- Carries the type marking on top of a micro servo for model aircraft.
- Sits in a flat-bottomed recess in the moulded nylon cover: 10.2 x 7 mm, corner radius 0.7, 0.25 deep. The recess has 0.15 fillets round its rim.
- The surface slopes 13.5 degrees, but the floor itself is flat.
- Handled with greasy fingers and wiped; it should not catch a fingernail.
- Put on by hand as the last step of assembly.
- 100,000 a year.

The label has to lie flat and below the rim of its recess. PET film resists grease and wiping, comes self-adhesive on a roll, and is die-cut at this volume.

At 0.15 thick it stays 0.1 below the rim, so fingers pass over its edge. The outline is 9.7 x 6.5 mm, 0.25 smaller than the recess on every side. That keeps the film from riding up the recess's wall, where its edge would lift, and gives the hand that places it some room. The corner radius is 0.45, so the margin stays even round the corners.

CAD program (CadQuery, mm):

```python
"""Label."""

import cadquery as cq

FRAME_W = 10.2
FRAME_L = 7
FRAME_R = 0.7
LABEL_MARGIN, LABEL_T = 0.25, 0.15

result = (
    cq.Workplane("XY")
    .rect(FRAME_W - 2 * LABEL_MARGIN, FRAME_L - 2 * LABEL_MARGIN)
    .extrude(LABEL_T)
    .edges("|Z")
    .fillet(FRAME_R - LABEL_MARGIN)
)
```
